An upright spindle in a mixer's head takes the drive from a worm wheel down to a beater that plugs in from below. Measured up from the spindle's shoulder, it runs in 6 mm bronze bushes from 0.4 to 26.4 mm, where a clip for a 5 mm groove holds it; a wheel of 12.1 mm pitch radius sits with its middle at 44.9 mm and its 2 mm cross pin at 37.9 mm, and a pinion's 2 mm pin is at 58.9 mm. The beater's shaft is 5 mm thick with a 3.4 mm square at its tip and must be found by feel; its loops reach 25 mm out from the axis, with their middle 127 mm below the shoulder. A grip collar of 10.5 mm bore presses on outside; the drive is 0.4 N·m, or 0.7 in a jam, over steaming food, and two a mixer make 120,000 a year.

The shank's root at the shoulder and the bushes decide the steel. A jam that catches one side of the beater pushes it with 0.7 / 0.025 = 28 N, 127 mm below the shoulder, which bends the 5.97 mm shank there with up to 170 MPa, and at least double in the corner. The clip's groove bears less: the wheel pushes with 0.7 / 0.0121 = 58 N, 18 mm above the 5 mm groove, which gives 85 MPa and about double at the notch. Soft 304 yields at about 215 MPa, which the corner at the shoulder would pass, and its journal would wear in the bushes, so the spindle is stainless 420, hardened and then passivated against steam.

The journal is ground to 5.97 mm for the 6 mm bushes. Below the shoulder a sleeve 10.5 mm across and 37 mm long holds the beater. Its mouth opens to an 8.4 mm funnel that finds the shaft, then a 5.12 mm bore takes the side load, and a 3.6 mm square socket 5.4 mm deep turns it.

Shank and guide bore are extruded cold; the pin holes are drilled and the square broached while the steel is soft. A small spot on the sleeve, in line with a flat of the socket, shows the beater's angle from outside.

The model, in CadQuery:

```python
"""Spindle."""

import cadquery as cq

SPINDLE_CLIP = (5, 0.75)
WHEEL_PIN_Z = -7
SPINDLE_D = 5.97
BOSS_Z = -42.5
BUSH_FLANGE = 2
LOWER_BUSH_L = 10
UPPER_BUSH_L = 16
END_FLOAT = 0.4
SPINDLE_Z, BUSH_TOP = BOSS_Z - BUSH_FLANGE - END_FLOAT, BOSS_Z - BUSH_FLANGE + LOWER_BUSH_L + UPPER_BUSH_L  # the bushes butt
SLEEVE_D = 10.5
SLEEVE_L = 37
GUIDE_L = 14
SQUARE = 3.4
SOCKET_L = 5.4
FUNNEL_D = 8.4
SPUR_Z = 7
SPUR_FACE = 4.5
PINION_HUB_L = 5
PINION_TOP = SPUR_Z + SPUR_FACE + PINION_HUB_L
PINION_PIN_Z = PINION_TOP - PINION_HUB_L / 2
SHAFT_D = 5

SPINDLE_TOP, CLIP_Z = PINION_TOP - SPINDLE_Z, BUSH_TOP - SPINDLE_Z


def spindle_profile():
    r, sleeve = SPINDLE_D / 2, SLEEVE_D / 2 + 0.02
    bore = SHAFT_D / 2 + 0.06
    socket_z = GUIDE_L - SLEEVE_L
    drill_r, drill_end = (SQUARE + 0.3) / 2, socket_z + SOCKET_L + 2.5
    socket = [(0, drill_end + 0.6 * drill_r), (drill_r, drill_end), (drill_r, socket_z)]
    guide = [(bore, socket_z), (bore, FUNNEL_D / 2 - bore - SLEEVE_L), (FUNNEL_D / 2, -SLEEVE_L)]  # finds the beater's shaft and takes its side load
    return [*socket, *guide, (sleeve - 0.6, -SLEEVE_L), (sleeve, 0.6 - SLEEVE_L), (sleeve, 0), (r, 0), (r, SPINDLE_TOP - 0.5), (r - 0.5, SPINDLE_TOP), (0, SPINDLE_TOP)]


spindle = cq.Workplane("XZ").polyline(spindle_profile()).close().revolve(360, (0, 0), (0, 1))

# square socket
spindle = spindle.cut(
    cq.Workplane("XY", origin=(0, 0, GUIDE_L - SLEEVE_L)).rect(SQUARE + 0.2, SQUARE + 0.2).extrude(SOCKET_L)
)

# clip groove
clip_d, clip_width = SPINDLE_CLIP
spindle = spindle.cut(
    cq.Workplane("XY", origin=(0, 0, CLIP_Z)).circle(clip_d).circle(clip_d / 2).extrude(clip_width)
)

# cross holes for the wheel and pinion pins
spindle = spindle.cut(
    cq.Workplane("YZ")
    .pushPoints([(0, z - SPINDLE_Z) for z in (WHEEL_PIN_Z, PINION_PIN_Z)])
    .circle(2 / 2)
    .extrude(SPINDLE_D, both=True)
)

# timing spot, in line with a flat of the socket
spot_r, spot_y = 1.5 / 2, SLEEVE_D / 2 - 0.2
spindle = spindle.cut(
    cq.Workplane("XY", origin=(0, 0, 5 - SLEEVE_L))
    .polyline([(0, spot_y - 0.6 * spot_r), (spot_r, spot_y), (spot_r, SLEEVE_D / 2 + 1), (0, SLEEVE_D / 2 + 1)])
    .close()
    .revolve(360, (0, 0), (0, 1))
)

result = spindle
```
